Datum: x right from centre, y back from the front edge, z up from the underside; mm.
- Carries a 0.75 kg, 3.5-inch drive in a server bay. 200,000 a year.
- Bay: takes a tray 106.2 wide; stops at y 176.5 meet both sides; nothing below z 0.
- Drive: 101.6 wide, centred x -0.9, underside at most z 0.9. Screws at x -48.5 and 46.7, y 87.0 and 131.4; heads 6 across, 0.7 high, 100°.
- M3 screws: (45.8, 158.7), (-15.9, 158.7), (-15.9, 82.1).
- Socket: x -2 to 45, behind y 168.5.
- Front moulding: 2.5 screws at y 17.5, x -44.3, -15.3, 13.7, 42.7; 2.0 screws at (±32, 10). Its right side has a slot, z 12.2 to 13.2, to rest in.
- Lever sweeps the left side above z 5, to y 18.
- Earthing finger, right: slots 5.4 x 1.8 at z 7, y 3.8 and 14.7.
- Light pipe, right: seats at z 5.6, snap edges at z 7.3; y 41, 98.5, 156.

The drive's underside may lie no higher than 0.9 mm, so the floor is 0.8 mm galvanised steel, and a progressive die makes the whole pan from one strip. Two walls 13 mm high stiffen it and run in the guides; their tips reach 176.5 mm, while the floor is cut back to 168 mm across the socket's width.

The left wall drops to 5 mm over the first 18 mm for the lever. On the right, three tabs 4.5 mm wide step 2.2 mm inward from the wall. Their faces guide the drive, their tops at 5.6 mm seat the light pipe, and the gaps they leave give it an edge to snap under. A lip turned inward at the front rests in the moulding's slot.

All floor holes are countersunk from below so that heads sit flush. The left drive screws' heads come within 0.2 mm of the bend, so the bend is relieved for 8 mm beside each. Three rounded windows take out weight and let air reach the drive.

The part in FreeCAD (millimetres):

```python
"""Pan."""

import FreeCAD as App
import Part
from FreeCAD import Vector
from math import radians, tan

WIDTH = 106.2
OUTSIDE = WIDTH / 2
PAN_T, PAN_R, PAN_L, WALL_H, TIP_R = 0.8, 0.65, 176.5, 13, 2
INSIDE, BEND_TOP = OUTSIDE - PAN_T, PAN_T + PAN_R
DRIVE_W, DRIVE_END = 101.6, 172.7  # SFF-8301 drive, 101.6 x 147 x 26.1, and the y of its connector end
DRIVE_PLAY = 0.6, 0.2  # to the left wall, and to the clips at the right
DRIVE_X = -INSIDE + DRIVE_PLAY[0] + DRIVE_W / 2
LARGE_HOLES = [(DRIVE_X + s * 95.25 / 2, DRIVE_END - 41.28 - y) for s in (-1, 1) for y in (0, 44.45)]
SMALL_HOLES = [(DRIVE_X + DRIVE_W / 2 - 4.07 - x, DRIVE_END - y) for x, y in ((0, 14), (61.72, 14), (61.72, 90.6))]
LARGE_D, SMALL_D = 4.6, 3.6
RELIEF_L, RELIEF_Z, RELIEF_ANGLE = 8, 2, 35  # the reliefs begin so far round the left bend, which leaves the countersinks a rim
LARGE_HEAD, SMALL_HEAD, DRIVE_CONE = 6, 5, 100  # sunk from below for the flat heads of drive-tray screws
WINDOWS = [(DRIVE_X, 51, 77, 42), *[(DRIVE_X + s * 24.4, 117.5, 28.5, 59.5) for s in (-1, 1)]]  # x, y, width, length
WINDOW_R = 5
STEP_X, STEP_Y, STEP_R = (-2.5, 46), 168, 1  # room for the backplane's socket
EASE = 2.5  # lead-in under the right wall's tip
LIP_X, LIP_L = 49.5, 15.5  # the right wall's lip rests in a slot of the bezel
NOTCH = [(LIP_L, WALL_H - BEND_TOP), (17, 10.5), (22, 10.5), (24, WALL_H)]
CAM_GAP_Y, CAM_GAP_Z = 18, 5  # the left wall is cut down for the lever's toe and heel
CLIP_Y, CLIP_W, CLIP_GAP = (41, 98.5, 156), 4.5, 8
CLIP_H, CLIP_GAP_H = 5.6, 7.3  # the gap is higher by a punch's width
CLIP_X, CLIP_ROOT, CLIP_KNEE, CLIP_ANGLE = DRIVE_X + DRIVE_W / 2 + DRIVE_PLAY[1], INSIDE - BEND_TOP, 2.9, 62
CLIP = [(CLIP_ROOT, PAN_T / 2), (INSIDE + PAN_T / 2, PAN_T / 2), (INSIDE + PAN_T / 2, CLIP_KNEE),
        (CLIP_X + PAN_T / 2, CLIP_KNEE + (INSIDE - CLIP_X) / tan(radians(CLIP_ANGLE))), (CLIP_X + PAN_T / 2, CLIP_H)]
SLOT_L, SLOT_W, SLOT_PITCH = 5.4, 1.8, 10.9
SIDE_Y, SIDE_Z = 14.7, 7
SCREW_HEAD = 3.8
SINK, FRONT_SCREWS = 0.55, [(s * 32, 10) for s in (-1, 1)]  # under the floor; their tips lie behind the sweep of lever and button
FOOT_SCREW_HEAD = 4.7
FOOT_SCREWS = [(-44.3 + i * 29, 17.5) for i in range(4)]  # through the floor and the cover's foot, which lies on it, into the front moulding
SINKS = [(LARGE_HOLES, LARGE_D, LARGE_HEAD, DRIVE_CONE), (SMALL_HOLES, SMALL_D, SMALL_HEAD, DRIVE_CONE),
         (FRONT_SCREWS, SCREW_HEAD - 2 * SINK, SCREW_HEAD, 90), (FOOT_SCREWS, FOOT_SCREW_HEAD - 2 * SINK, FOOT_SCREW_HEAD, 90)]


def formed(y, points, radius, t):
    """The section of sheet that is bent at the corners of its middle line."""
    points = [Vector(x, y, z) for x, z in points]
    runs = [(b - a).normalize() for a, b in zip(points, points[1:])]
    sides, starts, ends = [], [], []
    for s in (t / 2, -t / 2):
        shifts = [Vector(-d.z, 0, d.x) * s for d in runs]
        side = []
        start = points[0] + shifts[0]
        starts.append(start)
        for i, corner in enumerate(points[1:-1]):
            angle = runs[i].getAngle(runs[i + 1])
            setback = radius * tan(angle / 2)
            a = corner - runs[i] * setback + shifts[i]
            b = corner + runs[i + 1] * setback + shifts[i + 1]
            bulge = (runs[i] - runs[i + 1]).normalize() * ((b - a).Length / 2 * tan(angle / 4))
            side += [Part.LineSegment(start, a), Part.Arc(a, (a + b) * 0.5 + bulge, b)]
            start = b
        end = points[-1] + shifts[-1]
        side.append(Part.LineSegment(start, end))
        ends.append(end)
        sides.append(side)
    left, right = sides
    outline = [*left, Part.LineSegment(*ends), *right[::-1], Part.LineSegment(*starts)]
    return Part.Face(Part.Wire([c.toShape() for c in outline]))


def prism(points, direction):
    """The polygon through the points, extruded."""
    return Part.Face(Part.makePolygon(points + points[:1])).extrude(direction)


def floor_cutter(x, y, w, l, radius):
    """A block as thick as the floor, with rounded corners; x and y are its least."""
    block = Part.makeBox(w, l, PAN_T, Vector(x, y, 0))
    upright = [e for e in block.Edges if abs(e.tangentAt(e.FirstParameter).z) > 0.9]
    return block.makeFillet(radius, upright)


t, r = PAN_T, PAN_R
wall_x = INSIDE + t / 2
pan = formed(
    0, [(-wall_x, WALL_H), (-wall_x, t / 2), (wall_x, t / 2), (wall_x, WALL_H)], r + t / 2, t
).extrude(Vector(0, PAN_L, 0))
tips = [e for e in pan.Edges if e.CenterOfMass.y > PAN_L - 0.01 and e.CenterOfMass.z > WALL_H - 0.01]
pan = pan.makeFillet(TIP_R, tips)

# floor
pan = pan.cut(floor_cutter(STEP_X[0], STEP_Y, STEP_X[1] - STEP_X[0], PAN_L + 2 - STEP_Y, STEP_R))
for x, y, w, l in WINDOWS:
    pan = pan.cut(floor_cutter(x - w / 2, y - l / 2, w, l, WINDOW_R))

# left wall
cam_gap = Part.makeBox(r + t, CAM_GAP_Y, WALL_H - CAM_GAP_Z, Vector(-OUTSIDE, 0, CAM_GAP_Z))
pan = pan.cut(cam_gap)
for _, y in LARGE_HOLES[:2]:
    relief = [(r - INSIDE, BEND_TOP), (r - INSIDE, RELIEF_Z), (-OUTSIDE, RELIEF_Z),
              (-OUTSIDE, BEND_TOP - BEND_TOP / tan(radians(RELIEF_ANGLE)))]
    pan = pan.cut(prism([Vector(x, y - RELIEF_L / 2, z) for x, z in relief], Vector(0, RELIEF_L, 0)))

# right wall
ease = [(PAN_L - EASE, 0), (PAN_L, 0), (PAN_L, BEND_TOP + EASE), (PAN_L - EASE, BEND_TOP)]
pan = pan.cut(prism([Vector(STEP_X[1] - STEP_R, y, z) for y, z in ease], Vector(OUTSIDE, 0, 0)))
notch = [(0, WALL_H), (0, NOTCH[0][1]), *NOTCH]
openings = [prism([Vector(CLIP_ROOT, y, z) for y, z in notch], Vector(OUTSIDE, 0, 0))]
for y in (SIDE_Y, SIDE_Y - SLOT_PITCH):
    openings.append(Part.makeBox(OUTSIDE, SLOT_W, SLOT_L, Vector(CLIP_ROOT, y - SLOT_W / 2, SIDE_Z - SLOT_L / 2)))
for y in CLIP_Y:
    openings.append(Part.makeBox(OUTSIDE, CLIP_GAP, CLIP_GAP_H, Vector(CLIP_ROOT, y - CLIP_GAP / 2, 0)))
for opening in openings:
    pan = pan.cut(opening)

lip = formed(
    0, [(wall_x, NOTCH[1][1]), (wall_x, WALL_H - t / 2), (LIP_X, WALL_H - t / 2)], r + t / 2, t
).extrude(Vector(0, LIP_L, 0))
pan = pan.fuse(lip)
for y in CLIP_Y:  # tabs that hold the light pipe and guide the drive
    pan = pan.fuse(formed(y - CLIP_W / 2, CLIP, r + t / 2, t).extrude(Vector(0, CLIP_W, 0)))
pan = pan.removeSplitter()

# the tray's underside
for places, d, head, cone in SINKS:
    for x, y in places:
        hole = Part.makeCylinder(d / 2, t, Vector(x, y, 0))
        sink = Part.makeCone(head / 2, 0, head / 2 / tan(radians(cone / 2)), Vector(x, y, 0))
        pan = pan.cut(hole).cut(sink)

result = pan
Part.show(result)
```
